A door's lower hinge is screwed to a steel plate 112 × 20 × 5 mm, just inside the cabinet's thin front face. This part must keep that plate from tilting.

- Load: 170 N downward on a pin 40 mm in front of the face, so 6.8 N m.
- Datum: the plate's back face, at mid-height and at its outboard end.
- Behind the plate lies a space that is later filled with rigid polyurethane foam of 35 g/L. It is 45 mm high, from 21 mm below the datum to 24 mm above. It runs from 8 mm outboard of the datum to at least 28 mm inboard, and is over 500 mm deep.
- The plate is mild steel and may be welded.
- 120,000 a year, one for each side of the cabinet.

The moment has to go somewhere stiffer than thin sheet. The foam can take it if it is spread out, so I weld a long flat bar edge-on behind the plate and let the foam grip its sides.

The bar is 200 mm long, 20 mm high and 3 mm thick, in DC01 steel. Its two faces offer 2 × 20 × 200 mm. With the shear growing from the middle toward the ends, 6.8 N m gives about 0.03 MPa at the ends, which is low for this foam. In the steel, 6,800 / (3 × 20² / 6) is 34 MPa.

The height equals the plate's, so the weld can run the full height. It has no holes or bends and is blanked in one stroke; the same piece fits left and right.

The part in CadQuery (millimetres):

```python
"""Hinge brace. It stands behind a lower hinge's backing plate, and spreads the door's moment into the foam.

The origin lies on the plate's back face at mid-height, 3.5 mm inboard of the plate's outboard end; Y points back into the foam.
"""

import cadquery as cq

BRACE = (3, 200, 20)

result = cq.Workplane("XY").box(*BRACE, centered=(True, False, True))
```
